The hollow foot of a robot arm is open underneath, and its wiring has to be shut off from dirt and fingers while the arm is carried about. Design the closure. It lies in a round recess 158 mm across and 4 mm deep in the sole; four M3 threads stand in the recess floor on a 149 mm circle, the first at 22.5° from the foot's main axis. Nothing may stand below the sole, since the foot bolts flat to a plate. The closure carries no load beyond handling, and 4,000 are needed a year.

Nothing here asks for more than a flat disc, so it is cut by laser from 1.5 mm 5052 sheet, which resists damp without paint.

The thickness follows from the recess. An M3 button head is 1.65 mm high, so 1.5 mm of sheet leaves 4 − 1.5 − 1.65 = 0.85 mm up to the sole. Sheet of 2.5 mm would put the heads 0.15 mm proud, and the foot would rock on them.

The disc is 157 mm across, 0.5 mm smaller than the recess all round, so it drops in without fitting. Four plain 3.4 mm holes give the screws 0.2 mm of play a side.

The part in CadQuery (millimetres):

```python
"""Foot cover."""

import math
import cadquery as cq

CLEARANCE = {2: 2.4, 3: 3.4, 4: 4.5, 5: 5.5, 6: 6.6, 8: 9}

COVER_R = 79
COVER = 1.5
SCREW_CIRCLE = 149


def polar(radius, angle):
    return radius * math.cos(math.radians(angle)), radius * math.sin(math.radians(angle))


def evenly(count, first=0):
    return tuple(first + 360 * k / count for k in range(count))


cover = (
    cq.Workplane("XY")
    .circle(COVER_R - 0.5)
    .extrude(COVER)
    .faces(">Z")
    .workplane(origin=(0, 0, COVER))
    .pushPoints([polar(SCREW_CIRCLE / 2, a) for a in evenly(4, 22.5)])
    .hole(CLEARANCE[3])
)

result = cover
```
